We need the corner upright for a welded floor stand, 1,200 a year. It joins a steel base plate to a steel top plate whose facing sides are 617 mm apart. Two wooden battens, 40 wide, stand against its outside at right angles to each other, each with its middle 30 mm from the corner. They are held by 4 mm countersunk wood screws at 58, 308 and 558 mm above the base plate. The screws must go in from inside the stand, as the panels glued to the battens show no fixings. Four uprights share a sideways push of 300 N at the top plate and about 900 N of weight. The stand is used indoors on a workshop floor.

The post has to join two plates and give two faces at right angles for the battens. A 50 x 50 x 5 steel angle does this as it comes from the mill: each leg covers the batten to its far edge, and the open side leaves room for a screwdriver. S235 welds easily to the plates.

Each post takes 75 N of the push. Fixed at both ends, and bending about its weakest axis (I = 46,000 mm⁴), it moves 75 x 617³/(12 x 210,000 x 46,000) = 0.15 mm, so a heavier section gains nothing.

It is sawn square to 617 mm and drilled in a jig. The six holes are 4.5 mm, countersunk to 8 mm on the inner faces, so that the screw heads lie flush. Both legs have the same hole pattern, so one post fits all four corners.

CAD program (CadQuery, mm):

```python
"""Stand post."""

import cadquery as cq

CLEAR = {2.5: 2.9, 3: 3.4, 4: 4.5, 5: 5.5, 6: 6.6, 8: 9}
BASE_Z, BASE_T = 86, 16
TOP_Z = 719
POST, POST_T = 50, 5  # angle steel
POST_Z = BASE_Z + BASE_T
POST_HOLE, POST_LEVELS = 30, (58, 308, 558)  # panel screws, from the corner and from the base


def countersink(body, plane, points, size, head=2.24):
    return body.copyWorkplane(plane).pushPoints(points).cskHole(CLEAR[size], head * size, 90)


part = (
    cq.Workplane("XY")
    .polyline([(0, 0), (POST, 0), (POST, POST_T), (POST_T, POST_T), (POST_T, POST), (0, POST)])
    .close()
    .extrude(TOP_Z - POST_Z)
)
part = countersink(
    part, cq.Workplane("ZX", origin=(0, POST_T, 0)), [(z, POST_HOLE) for z in POST_LEVELS], 4, head=2
)
part = countersink(
    part, cq.Workplane("YZ", origin=(POST_T, 0, 0)), [(POST_HOLE, z) for z in POST_LEVELS], 4, head=2
)

result = part
```
